A rolling rack for kitchen goods has one of these at each end. It carries one side of four baskets, and its top is the handle.

Requirements, with heights from the floor:
- Two upright legs, centres 266 mm apart, seated in basket saddles hollowed to a 9 mm radius.
- Basket screws (M5) cross each leg at 130, 350, 570 and 790 mm. From the outer side, an 8.8 mm sleeve enters under each screw's head and bears inside the leg's inner wall.
- The legs end at 72 mm, each on a castor socket with an 18 mm flange. The socket's 16 mm pilot reaches 2.5 mm up into the leg, and liquid can pool on it.
- Handle height 800 to 1,050 mm.
- Loads: 250 N down at mid-handle; 2.6 Nm at each basket joint.
- Damp kitchen, wiped with cleaner; no rust, and no liquid left inside from finishing.
- 100,000 a year.

The saddles fix the outside at 18 mm, and the socket's pilot needs a bore over 16 mm. Mild steel tube with a 0.8 mm wall gives 16.4 mm. Leaning on the handle makes 250 x 266 / 4 = 16.6 Nm, or 93 MPa, well under the steel's 235.

One tube is bent on a mandrel into an inverted U, 910 mm high. The 75 mm bend radius is 4.2 diameters, which a thin wall can follow. It leaves 116 mm of straight grip and ends 36 mm above the centres of the top screw holes.

The cross holes are drilled after bending: 9 mm in the outer wall for the sleeve, 5.5 mm in the inner wall for the screw alone, so that the sleeve has a wall to bear on.

The frame is nickel-chrome plated with its sockets in place. A 4 mm drain in each inner wall has its lower edge 2 mm above the tube's end, just below the pilot's top, so the leg drains down to the pilot.

CAD program (FreeCAD, mm):

```python
"""Side frame. Its outer side is +x."""

import math

import FreeCAD as App
import Part
from FreeCAD import Vector

HEIGHT = 910
FRAME_D, FRAME_BEND_R = 18, 75
TUBE_WALL = 0.8
LEG_Y = 133
SCREW_HOLE_D, BUSH_HOLE_D = 5.5, 9  # in the inner and the outer wall
DRAIN_D, DRAIN_H = 4, 4  # over each foot, in the inner wall: it empties the leg down to the socket's pilot after each bath
TIERS, LOWEST_TIER, TIER_PITCH = 4, 130, 220
TIER_HEIGHTS = [LOWEST_TIER + k * TIER_PITCH for k in range(TIERS)]
BOSS_TOP = 62
COLLAR_H = 7
COLLAR_GAP = 1
COLLAR_Z = BOSS_TOP + COLLAR_GAP
LOCK_T = 0.5
SOCKET_FLANGE_H = 1.5
SOCKET_Z = COLLAR_Z + COLLAR_H + LOCK_T
FOOT_Z = SOCKET_Z + SOCKET_FLANGE_H


def frame_line():
    top = HEIGHT - FRAME_D / 2
    bend_y, bend_z = LEG_Y - FRAME_BEND_R, top - FRAME_BEND_R
    mid = FRAME_BEND_R * math.sqrt(0.5)
    foot_1, foot_2 = Vector(0, -LEG_Y, FOOT_Z), Vector(0, LEG_Y, FOOT_Z)
    leg_1, leg_2 = Vector(0, -LEG_Y, bend_z), Vector(0, LEG_Y, bend_z)
    top_1, top_2 = Vector(0, -bend_y, top), Vector(0, bend_y, top)
    return Part.Wire([
        Part.LineSegment(foot_1, leg_1).toShape(),
        Part.Arc(leg_1, Vector(0, -bend_y - mid, bend_z + mid), top_1).toShape(),
        Part.LineSegment(top_1, top_2).toShape(),
        Part.Arc(top_2, Vector(0, bend_y + mid, bend_z + mid), leg_2).toShape(),
        Part.LineSegment(leg_2, foot_2).toShape(),
    ])


def frame_rod(radius):
    circle = Part.Circle(Vector(0, -LEG_Y, FOOT_Z), Vector(0, 0, 1), radius)
    return frame_line().makePipeShell([Part.Wire([circle.toShape()])], True, False)


frame = frame_rod(FRAME_D / 2).cut(frame_rod(FRAME_D / 2 - TUBE_WALL))

inward, outward = Vector(-1, 0, 0), Vector(1, 0, 0)
holes = []
for y in (-LEG_Y, LEG_Y):
    for z in TIER_HEIGHTS:
        holes.append(Part.makeCylinder(SCREW_HOLE_D / 2, FRAME_D, Vector(0, y, z), inward))
        holes.append(Part.makeCylinder(BUSH_HOLE_D / 2, FRAME_D, Vector(0, y, z), outward))
drains = [
    Part.makeCylinder(DRAIN_D / 2, FRAME_D, Vector(0, y, FOOT_Z + DRAIN_H), inward)
    for y in (-LEG_Y, LEG_Y)
]

result = frame.cut(holes + drains)
Part.show(result)
```
